A powered right hand needs its outer skin. Datum: the top centre of the plate at its wrist, x toward the palm, y toward the thumb side, z up, in mm.

- Plate: 36 × 46 with round ends. A rim groove, 1.2 deep and 1.2 high, starts 0.8 under its top. The skin is held there only.
- Mechanism: x -27.5 to 34, y -29 to 28.4, up to z 62.
- Fingertip pads: index (11, 19, 127), middle (13, 2, 125), thumb (77, 10.5, 73). Wire frames reach (16, -17, 119) and (4, -34, 105).
- The fingers swing 43 degrees about a y axis at x -15, z 55; the thumb swings to meet them.
- The wrist bends 30 degrees each way about z -10. Its 47 collar carries 7 mm buttons at y -10.2, z -18, reaching x -29.4 and 25.4 and moving 4 forward.
- At most 85 wide, and no higher than z 164.
- Fitted without tools; -5 to 60 °C. 300 a year.

The skin has to stretch over the whole hand and fold at the knuckles each time the fingers move, so it is one piece of silicone, which stays soft at -5 °C. The wall is 2.2 mm, thin enough to fold easily; only the webs between the fingers are thicker, about 5 mm. Creases on the fingers and thumb are there to look natural. The skin doesn't fold at them: the lowest on the fingers lies some 26 mm above the axis at z 55, where the fingers are stiff.

It is held by an inner lip that drops into the plate's groove. The lip closes the hand above the plate and needs no fasteners.

Below the lip an open cuff hangs over the bending joint. When the hand bends back, the cuff comes down on the rear button, so it has a notch there 9.5 mm wide for the 7 mm head. The lip's root arches over this notch. On the palm side the cuff flares and passes about 1 mm outside the other button while the wrist is straight and locked. Moved 4 forward, that button pushes the soft cuff out by 2 to 3 mm. When the hand is then bent 30 degrees toward the palm, the button comes up to z -2 and reaches x 29.5, where the inside of the cuff is at about x 22. It pushes the skin out by 7 to 8 mm there, right at the lip, which stands only 1.2 deep in its groove and can be pulled out. So the skin as drawn fails on this side: it needs a notch like the one at the back, with the lip's root arched over it too.

It is moulded over a mandrel. The back block parts along the middle of each finger, and the palm side is in four blocks, two of them parting along the thumb.

The model, in build123d:

```python
"""Hand shell. The plate's top centre, the brief's datum, is at z = 57 here; x and y are the brief's."""

import math
from collections import defaultdict
from build123d import *

def toward(start, length, degrees):
    return start[0] + length * math.cos(math.radians(degrees)), start[1] + length * math.sin(math.radians(degrees))


SEAM_Z = 14.2
FLEX_Z = 47
ROCKER_TOP = 6.5
BUTTON_Y = -10.2
PLATE, PLATE_T = (36, 46), 3.5
PLATE_GROOVE = 1.2, 0.8  # for the shell's lip: width and depth, and how far under the top
FOOT_Z = FLEX_Z + ROCKER_TOP + PLATE_T
WALL, LIP_ROW = 2.2, 3  # the lip that anchors it stands inside, over this row
CUFF_NOTCH, LIP_ARCH = (9.5, 58.5, -23.5, 3), (7, 11)  # the back of the cuff is notched for the unlock button: width, top, from x, draft; the lip arches over the notch: rise, reach
WEB_FILL = [(2, -5), (0, -5), (0, -4)]  # the lining dips under each web between the fingers, in y and z
PALM = [
    (37, -31.5, 27, -30, 27.5, 2, -2, -1.5, 0, 2.1, 2.1),
    (39, -31.5, 26.5, -30, 27.5, 2, -2, -1.5, 0, 2.1, 2.1),
    (47, -31.5, 26, -30, 27.5, 2, -2, -1.5, 0, 2.1, 2.1),
    (54, -30.5, 24.5, -28.5, 28, -1, -2, -2, 0, 2.1, 2.1),
    (59, -31, 23.5, -30.5, 27.5, -3, -4.5, -5, 0, 2.2, 2.1),
    (69, -32, 23.5, -33.5, 29, -2, -6.5, -9.5, 0, 2.1, 2.3),
    (80, -31, 27, -36, 33.5, 4, -9.5, -7.5, 0, 2.2, 2.5),
    (91, -30.5, 33, -38.5, 35.5, 11, -13.5, -4.5, 0, 2, 2.1),
    (104, -30.5, 19.5, -41.5, 35, 11, -16.5, -7.5, 0, 1.9, 2.2),
    (118, -29.5, 0, -40.5, 32, 11, -15.5, -11.5, 4, 2.2, 3.1),
    (128, -26.5, -3.5, -41, 32, 11, -12, -10.5, 9, 2.5, 3),
]
LITTLE = [(-10, -34, 123.5, 8, 8.5, 0), (-11.5, -34, 131.5, 8, 9, 0), (-9.5, -34, 138.5, 7.5, 7.5, 0.5), (-7.5, -34, 145, 7.5, 7.5, 0), (-5.5, -34, 152, 7, 6.5, 0.9),
          (0, -34, 156.5, 7, 6, 0), (6.5, -34, 163.5, 6, 5, 0), (5.5, -34, 168.5, 3, 3, 0), (4, -34, 170)]
RING = [(-12.5, -17, 132, 8.5, 9, 0), (-10.5, -17, 143, 8, 9.5, 0), (-8.5, -17, 154, 8, 9, 1.1), (-2, -17, 160.5, 8, 8.5, 0), (3.5, -17, 168, 7.5, 7, 0.9),
        (12.5, -17, 173, 8, 6.5, 0), (19.5, -17, 179, 6.5, 6, 0), (19.5, -17, 184, 3, 3, 0), (18.5, -17, 185.5)]
MIDDLE = [(-18, 0.5, 140, 8, 8.5, 0), (-14, 1, 149.5, 8, 9.5, 0), (-10, 1, 160, 8.5, 9.5, 1.1), (-3, 1, 168.5, 8, 8.5, 0), (5.5, 1, 175, 8, 8, 0.9),
          (14, 1, 181.5, 8.5, 8, 0), (19.5, 1, 187.5, 7, 7, 0), (20.5, 1, 193, 3.5, 4, 0), (20, 1, 194.5)]
INDEX = [(-14, 20, 137.5, 9.5, 8.5, 0), (-10.5, 20, 148.5, 8.5, 9, 0), (-9.5, 20, 161.5, 8.5, 9, 1.1), (-2, 20, 170, 8, 8.5, 0), (4, 20, 178, 8, 8, 0.9),
         (11, 20, 184, 8.5, 8.5, 0), (16.5, 20, 191, 7, 7, 0), (17, 20, 195.5, 3.5, 3.5, 0), (17.5, 20, 197.5)]
THUMB = [(35, 10.5, 105, 16, 11, 0), (43.5, 10.5, 106, 12.5, 12, 0), (51, 10.5, 108.5, 10.5, 10.5, 0.6), (58.5, 10.5, 113.5, 9.5, 8.5, 0), (67, 10.5, 119, 9, 9, 0.4),
         (74, 10.5, 127.5, 9, 9.5, 0), (81.5, 10.5, 132.5, 8, 7, 0), (89.5, 10.5, 134, 4.5, 4.5, 0), (93, 10.5, 134)]
MOUNDS = [
    ((26, 2, 38), 11, (0, 0, 5)),  # the cuff's edge rises on the palm side
    ((22, -13, 40), 9, (6, -4, 2.5)),  # and flares over the lock button, so that it passes outside its head
    ((-24, -21, 59), 8, (-1, -1, 0)),  # wrist bone
    ((8, -26, 80), 12, (1, -1, 0)),  # heel of the hand
    ((32, 21, 90), 9, (7.5, 1.5, 0)),  # ball of the thumb
    ((30, 3, 88), 8, (-2.5, 0, 0)),  # dimple under the thumb
    ((0, -10, 118), 12, (3.5, 0, 0)),  # pad under the fingers
    ((-3, -35, 113), 7, (1.5, -1, 0)),  # pad under the little finger
    ((-8, -26, 127), 5, (0, 0, -2)),  # webs of the ring finger
    ((-6, -8, 135), 5, (0, 0, 2)),
    *(((x, y, 118), 7, (-1.5, 0, 0)) for x, y in ((-30, 20), (-30, 1), (-27, -17))),  # knuckles
]


def band(circles):
    """The lines and arcs of a band wrapped anticlockwise round circles (x, y, r); r < 0 is a hollow, r = 0 a corner."""
    pairs = list(zip(circles, circles[1:] + circles[:1]))
    ways = [math.degrees(math.atan2(b[1] - a[1], b[0] - a[0]) - math.acos((a[2] - b[2]) / math.dist(a[:2], b[:2]))) for a, b in pairs]
    edges = []
    for k, (a, b) in enumerate(pairs):
        sweep = (ways[k] - ways[k - 1]) % 360 - 360 * (a[2] < 0)
        if a[2]:
            edges.append(Edge.make_three_point_arc(*(toward(a, a[2], ways[k - 1] + sweep * f) for f in (0, 0.5, 1))))
        edges.append(Edge.make_line(toward(a, a[2], ways[k]), toward(b, b[2], ways[k])))
    return edges


def wrapped(circles):
    return Face(Wire(band(list(circles))))


def slot(a, b, width):
    return wrapped([(*a, width / 2), (*b, width / 2)])


CUT = Mode.SUBTRACT


def palm_ring(z, back, front, ulnar, radial, crest, ulnar_x, radial_x, drop, full, cup):
    """Twenty points round the palm: nine across its face, one on the thumb's edge, nine across the back, one on the other edge."""
    spine = (ulnar + radial) / 2 + 3
    quarters = [(7, ulnar_x, crest, front, ulnar, cup, 1), (3, radial_x, crest, front, radial, full, -1), (5, radial_x, spine, back, radial, full, 1), (5, ulnar_x, spine, back, ulnar, full, -1)]
    points = []
    for count, x0, y0, x1, y1, power, way in quarters:
        turns = [k * math.pi / 120 for k in range(61)][::way]
        fine = [(x0 + (x1 - x0) * math.sin(t) ** (2 / power), y0 + (y1 - y0) * math.cos(t) ** (2 / power)) for t in turns]
        steps = [math.dist(a, b) for a, b in zip(fine, fine[1:])]
        for k in range(1, count + 1):
            left, i = sum(steps) * k / count, 0
            while i < len(steps) - 1 and left > steps[i]:
                left, i = left - steps[i], i + 1
            x, y = (a + (b - a) * left / steps[i] for a, b in zip(fine[i], fine[i + 1]))
            points.append(Vector(x, y, z - drop * (max(crest - y, 0) / (crest - ulnar)) ** 2))
    return points


def digit_rings(rows, count, pad_side):
    """Rings of points along a finger or the thumb, and its tip; a crease is a narrow fold on the side of the pad."""
    centres, turns = [Vector(r[:3]) for r in rows], [2 * math.pi * i / count for i in range(count)]
    swell, plain, rings = 3 / (2 + math.cos(turns[1])), [], []
    for k, (_, _, _, wide, deep, _) in enumerate(rows[:-1]):
        along = (centres[k + 1] - centres[max(k - 1, 0)]).normalized()
        out = Vector(0, 1, 0).cross(along).normalized()
        plain.append([centres[k] + (out * (deep * math.cos(t)) + along.cross(out) * (wide * math.sin(t))) * swell for t in turns])
    for k, (ring, row) in enumerate(zip(plain, rows)):
        if row[5]:
            low, high = ([p + (q - p) * 0.25 for p, q in zip(ring, plain[j])] for j in (k - 1, k + 1))
            fold = [(a + b + p * 2) / 4 - (p - centres[k]).normalized() * (row[5] * max(0.2 + 0.8 * pad_side * math.cos(t), 0)) for a, p, b, t in zip(low, ring, high, turns)]
            rings += [low, fold, high]
        else:
            rings.append(ring)
    return rings, centres[-1]


def cage():
    """The points and four-sided fields of the hand's control cage, open at the cuff."""
    points, fields = [], []

    def add(ring):
        points.extend(ring)
        return list(range(len(points) - len(ring), len(points)))

    def strip(low, high, skip=()):
        fields.extend((low[i - 1], low[i], high[i], high[i - 1]) for i in range(len(low)) if i not in skip)

    def grow(loop, rings, tip):
        for ring in rings:
            strip(loop, loop := add(ring))
        end = add([tip])[0]
        fields.extend((end, loop[i - 2], loop[i - 1], loop[i]) for i in range(0, len(loop), 2))

    palm = [add(palm_ring(*row)) for row in PALM]
    fingers = [digit_rings(rows, 8, 1) for rows in (LITTLE, RING, MIDDLE, INDEX)]
    roots = [rings[0] for rings, _ in fingers]
    webs = [[roots[0][i] for i in (7, 6, 5)], *([(a[i] + b[8 - i]) / 2 for i in (1, 2, 3)] for a, b in zip(roots, roots[1:])), [roots[3][i] for i in (1, 2, 3)]]
    webs, faces, backs = [add(w) for w in webs], add([r[0] for r in roots]), add([r[4] for r in roots])
    palm.append([*(i for w, f in zip(webs, faces) for i in (w[0], f)), *webs[4], *(i for w, b in zip(webs[3::-1], backs[::-1]) for i in (b, w[2])), webs[0][1]])
    for k, (low, high) in enumerate(zip(palm, palm[1:])):
        strip(low, high, range(5, 9) if k in (7, 8) else ())
    for k, (rings, tip) in enumerate(fingers):
        grow([faces[k], *webs[k + 1], backs[k], *webs[k][::-1]], rings[1:], tip)
    grow([*palm[7][6:9], palm[8][8], *palm[9][8:3:-1], palm[8][4], *palm[7][4:6]], *digit_rings(THUMB, 12, -1))
    for centre, reach, shift in MOUNDS:
        points = [p + Vector(shift) * math.exp(-(math.dist(p, centre) / reach) ** 2) for p in points]
    return points, fields


def patches(points, fields):
    """A smooth bicubic patch, as 4 x 4 poles, for each field of a closed cage."""
    around, inner = defaultdict(list), {}
    for field in fields:
        for k in range(4):
            around[field[k]].append(field[k:] + field[:k])
    for a, fan in around.items():
        for _, b, c, d in fan:
            inner[a, b] = (points[a] * len(fan) + (points[b] + points[d]) * 2 + points[c]) / (len(fan) + 5)
    behind = {(a, d): inner[a, b] for fan in around.values() for a, b, _, d in fan}
    node = {a: sum((inner[a, f[1]] for f in fan), Vector()) / len(fan) for a, fan in around.items()}
    edge = lambda a, b: (inner[a, b] + behind[a, b]) / 2
    return [[[node[a], edge(a, d), edge(d, a), node[d]], [edge(a, b), inner[a, b], inner[d, a], edge(d, c)],
             [edge(b, a), inner[b, c], inner[c, d], edge(c, d)], [node[b], edge(b, c), edge(c, b), node[c]]] for a, b, c, d in fields]


def closed_cage(outer, skin, inner, lined):
    """Outside, the rim of the cuff and inside as one cage."""
    n = len(outer)
    rim = [(i, (i - 1) % 20, n + (i - 1) % 20, n + i) for i in range(20)]
    return outer + inner, skin + rim + [tuple(n + i for i in f[::-1]) for f in lined]


def lining(outer, fields):
    """The cage of the shell's inside, moved until its surface lies one wall under the skin, in creases too; under the webs between the fingers it then dips further."""
    normals = defaultdict(Vector)
    for a, b, c, d in fields:
        for i in (a, b, c, d):
            normals[i] += (outer[c] - outer[a]).cross(outer[d] - outer[b]).normalized()
    inner = [p - normals[i].normalized() * WALL if i in normals else p for i, p in enumerate(outer)]
    middle = lambda patch: sum((p * (u * v / 64) for row, u in zip(patch, (1, 3, 3, 1)) for p, v in zip(row, (1, 3, 3, 1))), Vector())
    for _ in range(4):
        surface, shifts = patches(*closed_cage(outer, fields, inner, fields)), defaultdict(list)
        for field, out, under in zip(fields, surface, surface[len(fields) + 20:]):
            normal = (out[2][2] - out[1][1]).cross(out[1][2] - out[2][1]).normalized()
            for i in field:
                shifts[i].append(middle(out) - normal * WALL - middle(under))
        inner = [p + sum(shifts[i], Vector()) / len(shifts[i]) if i >= 40 and i in shifts else p for i, p in enumerate(inner)]
    for web, dip in enumerate(WEB_FILL, 1):
        for i, share in enumerate((0.7, 1, 0.7), 20 * len(PALM) + 3 * web):
            inner[i] += Vector(0, *dip) * share
    return inner


def arched(p):
    rise, reach = LIP_ARCH
    return p + Vector(0, 0, rise * math.exp(-((p.Y - BUTTON_Y) / reach) ** 2) * (p.X < 0))


def lip(low, high):
    """Four rings between two of the lining's, which reach in to the floor of the groove in the upper plate."""
    (width, under), spread = PLATE_GROOVE, (PLATE[1] - PLATE[0]) / 2
    top, wall = FOOT_Z - under, [Vector((a.X + b.X) / 2, (a.Y + b.Y) / 2) for a, b in zip(low, high)]
    centres = [Vector(0, max(-spread, min(spread, p.Y))) for p in wall]
    tip = goal = [p + (c + (p - c).normalized() * (PLATE[0] / 2 - width) - p) * (24 / 23) for p, c in zip(wall, centres)]
    for _ in range(4):
        tip = [p + g - (a + p * 4 + b) / 6 for a, p, b, g in zip(tip[-1:] + tip, tip, tip[1:] + tip[:1], goal)]
    level = lambda ring, z: [Vector(p.X, p.Y, z) for p in ring]
    return [*map(arched, level(wall, top - width - 0.7)), *level(tip, top - width), *level(tip, top), *map(arched, level(wall, top + 0.7))]


def shell_cage():
    """The shell's closed cage, and the number of its outer fields."""
    outer, skin = cage()
    inner, low, high = lining(outer, skin), 20 * LIP_ROW, 20 * LIP_ROW + 20
    starts = [low, *range(len(inner), len(inner) + 80, 20), high]
    strips = [(a + (i - 1) % 20, a + i, b + i, b + (i - 1) % 20) for a, b in zip(starts, starts[1:]) for i in range(20)]
    inner += lip(inner[low:high], inner[high:high + 20])
    inner[low:high + 20] = map(arched, inner[low:high + 20])
    return *closed_cage(outer, skin, inner, skin[:low] + strips + skin[high:]), len(skin)


def cuff_notch():
    """The unlock button swings up into it when the hand is bent back."""
    width, top, start, draft = CUFF_NOTCH
    return Solid.extrude_taper(Plane.YZ.offset(start) * slot((BUTTON_Y, SEAM_Z + 10), (BUTTON_Y, top - width / 2), width), (-20, 0, 0), -draft)


with BuildPart() as shell:
    add(Solid(Shell([Face.make_bezier_surface(p) for p in patches(*shell_cage()[:2])])), clean=False)
    add(cuff_notch(), mode=CUT, clean=False)

result = shell.part
```
